A drone's camera sits in a tilting ball made of two halves, and this is the half away from the tilt motor. From the ball's centre, tilt axis y, lens down (-z): the halves meet at y = 0, where the other has a centring lip of 20.4 mm radius, 1.5 high, and M2 threads at x = ±13.8. The camera is 19 x 19 mm, from z = -13 to -2, with a 14 mm lens below and an M2 hole in its side at z = -7.5; it gives off 1.5 W. A fixed bracket has its cheek at y = 15 and its back 23 mm from the axis. An M3 screw in the cheek, 8 mm from the axis at x = -6.9, z = 4, reaches in to y = 11 and must end the tilt just beyond its 110° range, in which the lens swings from straight down to the front (+x) and up. This half also carries an M3 pivot pin on the axis. Sun, light rain; 120 a year.

The half is a shell of 22 mm radius with a 1.4 mm wall, cut flat at y = 14 to leave 1 mm to the cheek. It is printed in ASA on that flat, open side up, in 0.1 mm layers for a smooth curve.

The stop screw runs in an arc slot, 3.6 mm wide, that goes right through the flat's 2 mm wall. Its centreline spans 120°, and with the screw's play the ball stops about 7° beyond each end of the range, before its cable can wind up. The screw's tip stands 1 mm inside the ball, 1.5 mm short of the plane of the camera's side.

A boss on the axis takes a melted-in M3 insert for the pivot. A second one backs the camera's side screw, and two ribs cradle the camera. The screws that join the halves have sunk seats at y = 9.

Nine slots through the front let out the camera's heat. They start clear of the lip, under a 1 mm hood that passes the bracket's back by only 0.2 mm at the upper stop.

The model, in CadQuery:

```python
"""Ball pivot half."""

import math
import cadquery as cq

M2_CLEAR = 2.2
M2_HEAD_ROOM = 4.4
INSERT_BOSS_D = 6.4
M3_INSERT_D = 4
M3_INSERT_HOLE = 3.95
PRINT_GAP = 0.2
BALL_R = 22
BALL_HALF_W = 14
BALL_WALL = 1.4
LOUVRES, LOUVRE_FIRST, LOUVRE_STEP, LOUVRE_W, LOUVRE_Y = 9, 32, 10.5, 1.7, (1.5, 8.5)
BROW_H, BROW_R, BROW_START, BROW_SWEEP = 1, 15, 36, 20  # the raised hood over the louvres
BALL_SCREW_X, BALL_SCREW_SEAT = 13.8, 9
CAMERA_W = 19
CAMERA_Z = (-13, -2)
LENS_D = 14
GIMBAL_WALL = 2
TILT_RANGE, STOP_OVERRUN, STOP_R, STOP_ANGLE, STOP_SLOT = 110, 5, 8, 150, (3.6, 3.9)
CAMERA_SCREW_Z = sum(CAMERA_Z) / 2
CAMERA_SCREW_SEAT = 12.2


def at_height(r, y):
    """The point of a circle about the origin at the height y."""
    return math.sqrt(r**2 - y**2), y


def polar(r, angle):
    return r * math.cos(math.radians(angle)), r * math.sin(math.radians(angle))


def ball_half():
    """Half of the camera ball on the side +y. The lens looks along -z."""
    inner = BALL_HALF_W - GIMBAL_WALL
    bore = BALL_R - BALL_WALL
    half = (
        cq.Workplane("XY")
        .moveTo(BALL_R, 0)
        .threePointArc(at_height(BALL_R, BALL_HALF_W / 2), at_height(BALL_R, BALL_HALF_W))
        .lineTo(0, BALL_HALF_W)
        .lineTo(0, inner)
        .lineTo(*at_height(bore, inner))
        .threePointArc(at_height(bore, inner / 2), (bore, 0))
        .close()
        .revolve(360, (0, 0, 0), (0, 1, 0))
    )
    brow = (
        cq.Sketch()
        .push([(BALL_R + BROW_H - BROW_R, 0)])
        .circle(BROW_R)
        .reset()
        .circle(BALL_R - BALL_WALL / 2, mode="s")
        .push([(BALL_R, BALL_HALF_W / 2)])
        .rect(2 * BALL_R, BALL_HALF_W, mode="i")
        .reset()
    )
    half = half.union(
        cq.Workplane("XY")
        .placeSketch(brow)
        .revolve(BROW_SWEEP, (0, 0, 0), (0, 1, 0))
        .rotate((0, 0, 0), (0, 1, 0), -BROW_START - BROW_SWEEP)
    )
    # screw bosses and the camera's cradle
    bosses = (
        cq.Workplane("XZ")
        .pushPoints([(-BALL_SCREW_X, 0), (BALL_SCREW_X, 0)])
        .circle(INSERT_BOSS_D / 2)
        .extrude(-inner)
    )
    cradle_x = (CAMERA_W + 1.2) / 2
    cradle = (
        cq.Workplane("XZ")
        .pushPoints([(-cradle_x, CAMERA_SCREW_Z + 1), (cradle_x, CAMERA_SCREW_Z + 1)])
        .rect(2.8, CAMERA_Z[1] - CAMERA_Z[0] + 2)
        .extrude(-inner)
    )
    camera = cq.Workplane("XY", origin=(0, 0, CAMERA_Z[0] - 0.1)).box(
        CAMERA_W + 0.2, CAMERA_W + 0.2, CAMERA_Z[1] - CAMERA_Z[0] + 0.2, centered=(True, True, False)
    )
    lens = cq.Workplane("XY", origin=(0, 0, CAMERA_Z[0])).circle(LENS_D / 2 + PRINT_GAP).extrude(-BALL_R)
    louvres = (
        cq.Workplane("XZ", origin=(0, LOUVRE_Y[0], 0))
        .polarArray(BALL_R - 1, LOUVRE_FIRST, -LOUVRE_STEP, LOUVRES, fill=False)
        .rect(4.4, LOUVRE_W)
        .extrude(LOUVRE_Y[0] - LOUVRE_Y[1])
    )
    return half.union(bosses).union(cradle).cut(camera).cut(lens).cut(louvres)


flat = cq.Workplane("XZ", origin=(0, BALL_HALF_W, 0))

# bosses for the pivot and for the camera's screw
boss_h = BALL_HALF_W - CAMERA_W / 2
pivot_boss = flat.circle(M3_INSERT_D).extrude(boss_h)
camera_boss = flat.pushPoints([(0, CAMERA_SCREW_Z)]).circle(INSERT_BOSS_D / 2 + 0.6).extrude(boss_h)

# the stop screw runs here, so that the ball can't wind up its cable
stop_end = STOP_ANGLE + STOP_OVERRUN
stop_start = stop_end - TILT_RANGE - 2 * STOP_OVERRUN
stop_mid = (stop_start + stop_end) / 2
r_in, r_out = STOP_R - STOP_SLOT[0] / 2, STOP_R + STOP_SLOT[0] / 2
travel = (
    flat.moveTo(*polar(r_out, stop_start))
    .threePointArc(polar(r_out, stop_mid), polar(r_out, stop_end))
    .tangentArcPoint(polar(r_in, stop_end), relative=False)
    .threePointArc(polar(r_in, stop_mid), polar(r_in, stop_start))
    .tangentArcPoint(polar(r_out, stop_start), relative=False)
    .close()
    .extrude(STOP_SLOT[1])
)

half = ball_half().union(pivot_boss).union(camera_boss).cut(travel)

result = (
    half.copyWorkplane(cq.Workplane("ZX", origin=(0, BALL_HALF_W, 0)))
    .pushPoints([(0, 0)])
    .hole(M3_INSERT_HOLE, BALL_HALF_W)
    .pushPoints([(CAMERA_SCREW_Z, 0)])
    .cboreHole(M2_CLEAR, M2_HEAD_ROOM, BALL_HALF_W - CAMERA_SCREW_SEAT, BALL_HALF_W)
    .pushPoints([(0, -BALL_SCREW_X), (0, BALL_SCREW_X)])
    .cboreHole(M2_CLEAR, M2_HEAD_ROOM, BALL_HALF_W - BALL_SCREW_SEAT, BALL_HALF_W)
)
```
